This block, under 100 g, ties a friction nut to its table; with X along the 13 mm turning shaft from mid-length and Z towards the table, the table face lies at Z 20 ±0.05 mm, held by M5 screws at (±12.5, 0) or M4 bolts at (−10, −12.5) and (10, 12.5), headed on the shaft side. Three 13 × 5 mm ball bearings, centred 12.97 mm from the axis and skewed 17.7° right-handed, each push back with 308 N: two at X −27, 60° either side of Z, one at X 27 on Z, on M4 screws entering 6 mm behind 1 mm spacers. M5 bolts at (0, ±12.5) pull with 308 N each, 4 mm dowels at (−10, 12.5) and (10, −12.5) locate, and bring in half of the table's 147 N thrust along X from, an opposing half, never touched, which fills everything below Z −4.5 for X under 0.5 and below Z 3.5 elsewhere; make 3,000 a year.

The mass limit and 3,000 a year point to a gravity die casting in A356, heat treated to T6, with 1° of draft and 1.5 mm edges. The mounting face is milled 1.6 mm deep, which removes the cast round.

A groove of 7.5 mm radius clears the shaft by 1 mm and leaves 12.5 mm of M5 thread for the table. The body is 23.5 mm thick at the paired bearings and 15.5 mm at the single one, which keeps it 1 mm off the opposing half.

Each bearing sinks into a slanted 14.5 mm pocket, 0.75 mm clear all round, except that the single one's pocket breaks through the edge of the table face, where its ring turns only 0.53 mm under the table. Its M4 hole is tapped 7.4 mm deep, room for a 6 mm entry and the tap's lead. Even so, only 0.8 mm of metal separates the single bearing's hole from a table thread.

The pulling bolts get 15.5 mm of through thread. The dowel holes are reamed to 3.98 mm, 10 mm deep, for a press fit. The M4 holes are counterbored to leave 10 mm under the heads.

CAD program (CadQuery, mm):

```python
"""Mounting block."""

from math import atan, degrees, pi, radians, tan
import cadquery as cq

SHAFT_D = 13
LEAD = 13
SKEW = degrees(atan(LEAD / (pi * SHAFT_D)))
LENGTH = 50
WIDTH = 40
MOUNT_Z = 20  # milled mounting face
STEP = 8
GAP = 1  # the blocks never touch
THICK_Z = (GAP - STEP) / 2
THIN_Z = (GAP + STEP) / 2
STEP_X = -GAP / 2
EDGE_R = 1.5
EDGE_BREAK = 0.3
DRAFT = 1
GROOVE_R = 7.5
MOUTH = 0.15  # lead-in of a tapped hole, beyond its major diameter
LEAD_IN = 0.3  # of a plain hole, and of a thread that is entered out of sight
DRILL_POINT = 118
BEARING_D = 13
BEARING_W = 5
ROLLER_GIVE = 0.03  # play, undersize and flexing that the preload takes up; the bearings' centres lie so much nearer the axis
ROLLER_R = (SHAFT_D + BEARING_D) / 2 - ROLLER_GIVE
ROLLER_PITCH = 120
ROLLER_X = 27
POCKET_D = 14.5  # the single roller's nicks the edge of the outer face
POCKET_PLAY = 0.4  # behind the outer ring
SPACER_T = 1
SPACER_SEAT_D = 8.4
ROLLER_M, ROLLER_P = 4, 0.7
ROLLER_ENTRY = 1.5 * ROLLER_M
ROLLER_TAP_LEAD, CHIP_ROOM = 2, 1.5  # pitches: the lead of a bottoming tap (form E), and drilled under its tip
BOLT_M = 5
BOLT_PITCH = 25
BOLT_RELIEF_D = 6  # where the bolt passes the step
DOWEL_SEAT_D, DOWEL_SEAT_DEPTH = 3.98, 10  # reamed; the dowel is pressed down to its end
DOWEL_DRILL_D, DOWEL_DRILL_PAST = 3.8, 1
TABLE_M = 5
TABLE_PITCH = 25
FIXING_X, FIXING_Y = 20, 25  # optional holes for ISO 4762 M4 bolts, on a diagonal
FIXING_D = 4.8  # ISO 273, coarse
FIXING_BORE_D = 7.5
FIXING_GRIP = 10
FACE_CHAMFER = 0.5
ROLLER_TAP_DEPTH = ROLLER_ENTRY + ROLLER_TAP_LEAD * ROLLER_P
ROLLER_DRILL_DEPTH = ROLLER_TAP_DEPTH + CHIP_ROOM * ROLLER_P
BOLT_SPOTS = [(0, side * BOLT_PITCH / 2) for side in (-1, 1)]
TABLE_SPOTS = [(side * TABLE_PITCH / 2, 0) for side in (-1, 1)]
FIXING_SPOTS = [(side * FIXING_X / 2, side * FIXING_Y / 2) for side in (-1, 1)]
DOWEL_SPOTS = [(x, -y) for x, y in FIXING_SPOTS]  # on the free diagonal


def turn(axis, angle):
    return cq.Location((0, 0, 0), axis, angle)


def roller_seat(end, around):
    """The seat of a roller's spacer at that end of a block, so many degrees round the shaft.

    The roller is skewed about the radial line through the middle of its ring, and so runs on that middle;
    z points out along its screw.
    """
    middle = (
        turn((1, 0, 0), around)
        * cq.Location((end * ROLLER_X, 0, ROLLER_R))
        * turn((0, 0, 1), SKEW)
        * turn((0, 1, 0), end * 90)
    )
    return middle * cq.Location((0, 0, -BEARING_W / 2 - SPACER_T))


SEATS = [roller_seat(-1, ROLLER_PITCH / 2), roller_seat(-1, -ROLLER_PITCH / 2), roller_seat(1, 0)]


def level(z, spots):
    return [(x, y, z) for x, y in spots]


def stepped_z(x):
    """The level of the stepped face there."""
    return THICK_Z if x < STEP_X else THIN_Z


def on_stepped_face(spots):
    """Places on the stepped face, z pointing out of it."""
    return [cq.Location((x, y, stepped_z(x)), (1, 0, 0), 180) for x, y in spots]


def point_length(d):
    """Of a drill."""
    return d / 2 / tan(radians(DRILL_POINT / 2))


def drilling(d, depth):
    """What a drill takes out below z = 0: so deep at full diameter, and its point."""
    return (
        cq.Workplane("XZ")
        .polyline([(0, 0), (0, -depth - point_length(d)), (d / 2, -depth), (d / 2, 0)])
        .close()
        .revolve(360, (0, 0, 0), (0, 1, 0))
        .val()
    )


def groove():
    """The room round the shaft, open to the stepped face between straight flanks."""
    return (
        cq.Workplane("YZ")
        .moveTo(-GROOVE_R, -STEP)
        .lineTo(-GROOVE_R, 0)
        .threePointArc((0, GROOVE_R), (GROOVE_R, 0))
        .lineTo(GROOVE_R, -STEP)
        .close()
        .extrude(LENGTH, both=True)
    )


# the drafted outside
block = (
    cq.Workplane("XY")
    .rect(LENGTH, WIDTH)
    .extrude(MOUNT_Z - THICK_Z, taper=DRAFT)
    .translate((0, 0, THICK_Z))
    .edges("not #Z")
    .fillet(EDGE_R)
    .faces(">Z")
    .edges()
    .chamfer(FACE_CHAMFER)
)

# the stepped face, its outer edges broken
block = block.cut(
    cq.Workplane("XY", origin=(STEP_X, 0, THIN_Z - 2 * STEP)).box(
        LENGTH, 2 * WIDTH, 2 * STEP, centered=(False, True, False)
    )
)
for z in (THICK_Z, THIN_Z):
    block = (
        block.edges()
        .filter(lambda e: abs(e.Center().z - z) < 1e-3 and abs(e.Center().x - STEP_X) > 1e-3)
        .chamfer(EDGE_BREAK)
    )

block = block.cut(groove())
block = block.cut(
    cq.Workplane("XY", origin=(0, 0, THIN_Z)).pushPoints(BOLT_SPOTS).circle(BOLT_RELIEF_D / 2).extrude(-STEP)
)

# holes for the dowels
dowel_drilling = drilling(DOWEL_DRILL_D, DOWEL_SEAT_DEPTH + DOWEL_DRILL_PAST)
block = (
    block.pushPoints(on_stepped_face(DOWEL_SPOTS))
    .cskHole(DOWEL_SEAT_D, DOWEL_SEAT_D + 2 * LEAD_IN, 90, DOWEL_SEAT_DEPTH)
    .pushPoints(on_stepped_face(DOWEL_SPOTS))
    .cutEach(lambda loc: dowel_drilling.moved(loc), True)
)

# slanted pockets for the bearings, each with a seat for the spacer and a thread for the screw
pockets = (
    cq.Workplane("XY")
    .pushPoints([seat * cq.Location((0, 0, SPACER_T - POCKET_PLAY)) for seat in SEATS])
    .cylinder(BEARING_W, POCKET_D / 2, centered=(True, True, False))
)
spacer_seats = (
    cq.Workplane("XY").pushPoints(SEATS).cylinder(SPACER_T, SPACER_SEAT_D / 2, centered=(True, True, False))
)
roller_drilling = drilling(ROLLER_M - ROLLER_P, ROLLER_DRILL_DEPTH)
block = (
    block.cut(pockets)
    .cut(spacer_seats)
    .pushPoints(SEATS)
    .cskHole(ROLLER_M, ROLLER_M + 2 * MOUTH, 90, ROLLER_TAP_DEPTH)
    .pushPoints(SEATS)
    .cutEach(lambda loc: roller_drilling.moved(loc), True)
)

# table threads, which open into the groove
block = block.pushPoints(level(MOUNT_Z, TABLE_SPOTS)).cskHole(TABLE_M, TABLE_M + 2 * MOUTH, 90, MOUNT_Z)

# threads of the thrust bolts, which enter from the stepped face
block = (
    block.pushPoints(on_stepped_face(BOLT_SPOTS))
    .cskHole(BOLT_M, BOLT_M + 2 * LEAD_IN, 90, MOUNT_Z)
    .pushPoints(level(MOUNT_Z, BOLT_SPOTS))
    .cskHole(BOLT_M, BOLT_M + 2 * MOUTH, 90, MOUNT_Z)
)

# fixing holes, counterbored from the stepped face
block = block.pushPoints(level(MOUNT_Z, FIXING_SPOTS)).cskHole(FIXING_D, FIXING_D + 2 * LEAD_IN, 90, MOUNT_Z)
block = block.cut(
    cq.Workplane("XY", origin=(0, 0, MOUNT_Z - FIXING_GRIP))
    .pushPoints(FIXING_SPOTS)
    .circle(FIXING_BORE_D / 2)
    .extrude(-MOUNT_Z)
)

result = block
```
